- Fills a 3 mm gap between a brace and the quadcopter arm above it, where an M3 motor screw clamps the two together.
- The screw passes through from below, on the axis.
- The brace has a reamed seat, 5 mm in diameter and 3 mm deep, with a 3.2 mm hole in its floor.
- When a pilot takes the arm off at the field, this piece must not drop into the grass.
- It sees the screw's clamping force and crash knocks.
- Needed: 1,600 a year.

A loose washer would do the spacing but would get lost, so this one has a spigot that stays in the brace. It is turned from 6061-T6 in one chucking, on bar of its own 7 mm diameter, so spigot and bore run true to each other.

The body is 7 mm across and 3 mm long, which is the gap. The spigot is 5.03 mm in a 5 mm seat, a heavy press for this size, which holds without glue. With both parts in aluminium and a friction of 0.2 it takes about 400 N, so it is done in an arbor press. The thin spigot just yields at its bore, which closes by some 0.015 mm and still clears the screw. It is 2 mm long in a seat of 3 mm, so the shoulder always lands on the brace and the 3 mm height stays exact. The bore is 3.2 mm, to let the M3 screw pass freely and pull only on the motor. Chamfers of 0.3 mm start the spigot in its seat.

The part in CadQuery (millimetres):

```python
"""Brace spacer, drawn upside down: the face under the arm is at z = 0, and the spigot points up."""

import cadquery as cq

BOTTOM_T = 3  # the gap between brace and arm
M3_CLEAR = 3.2
SPACER_D = 7
SPIGOT_SEAT = 5
SPIGOT_L = 2
SPIGOT_D = SPIGOT_SEAT + 0.03
BREAK = 0.3  # chamfer on turned ends and mouths

spacer = (
    cq.Workplane("XY")
    .circle(SPACER_D / 2)
    .extrude(BOTTOM_T)
    .faces(">Z")
    .workplane()
    .circle(SPIGOT_D / 2)
    .extrude(SPIGOT_L)
    .faces(">Z")
    .workplane()
    .hole(M3_CLEAR)
    .faces("<Z or >Z")
    .edges()
    .chamfer(BREAK)
)

result = spacer
```
